The hood of a walk-behind truck has a shallow recess facing the driver, with two switch pockets at one end. The rest of its floor is bare formed ABS and needs a neat, hard-wearing facing.

Looking at the recess, with positions across from the truck's centreline and up from the ground:
- The recess's nominal outline has corners at (0, 728), (±232, 772) and (±272, 890) mm, rounded to 1,000, 45 and 28 mm.
- The floor is flat from 9 mm inside that outline; nearer the edge it curves up.
- The nearer switch pocket's rounded rim reaches to 81 mm from the centreline, on the negative side, which is on the right as the driver faces the recess.
- The facing carries no load, but hands and gloves rub it.

The hood must not be drilled for it. 100 a year.

With no load and no holes allowed, a thin sheet stuck to the recess floor is enough. It is 2 mm grained ABS. It expands with the ABS hood, so warmth doesn't shear the bond, and the grain hides scuffs.

The outline follows the recess 11 mm inside its nominal corners. That leaves 2 mm to where the floor starts to curve, so the sheet lies flat right to its edge. The corner radii shrink by the same 11 mm, to 34 and 17 mm, and the margin looks even.

At the switch end the panel stops in a straight edge 76 mm from the centreline, 5 mm short of the pocket's rim. Running it round both pockets would leave narrow strips that could lift.

A CNC router cuts this outline with no tool made for it. A laser would melt the edge that hands rub, and its fumes from ABS contain hydrogen cyanide.

The model, in CadQuery:

```python
"""Dash panel. Lies on the floor of the hood's recess, up to the switch pockets. Its bonded back is at x = 0 and its grained face looks toward -x, at the driver; y runs to the driver's left."""

import math
import cadquery as cq

RIM_R = 9
DASH = [(0, 728, 1000), (232, 772, 45), (272, 890, 28)]
POCKET_Y = (-116, -190)
POCKET_W = 58

gap = 11


def on_corner(corner, a, b, angle):
    """The point where a rounded corner, between edges that run at angles a and b, runs at the given angle."""
    y, z, radius = corner
    middle = (a + b) / 2
    reach = radius / math.cos((b - a) / 2)
    r = radius - gap
    return (
        y - reach * math.sin(middle) + r * math.sin(angle),
        z + reach * math.cos(middle) - r * math.cos(angle),
    )


bottom, side, top = DASH
slope = math.atan2(side[1] - bottom[1], side[0] - bottom[0])
steep = math.atan2(top[1] - side[1], top[0] - side[0])

end_y = POCKET_Y[0] + POCKET_W / 2 + RIM_R + 2
end_angle = math.asin(end_y / (bottom[2] - gap))

result = (
    cq.Workplane("YZ", origin=(-2, 0, 0))
    .moveTo(end_y, top[1] - gap)
    .lineTo(*on_corner(bottom, -slope, slope, end_angle))
    .threePointArc(on_corner(bottom, -slope, slope, 0), on_corner(bottom, -slope, slope, slope))
    .lineTo(*on_corner(side, slope, steep, slope))
    .threePointArc(on_corner(side, slope, steep, (slope + steep) / 2), on_corner(side, slope, steep, steep))
    .lineTo(*on_corner(top, steep, math.pi, steep))
    .threePointArc(on_corner(top, steep, math.pi, (steep + math.pi) / 2), on_corner(top, steep, math.pi, math.pi))
    .close()
    .extrude(2)
)
```
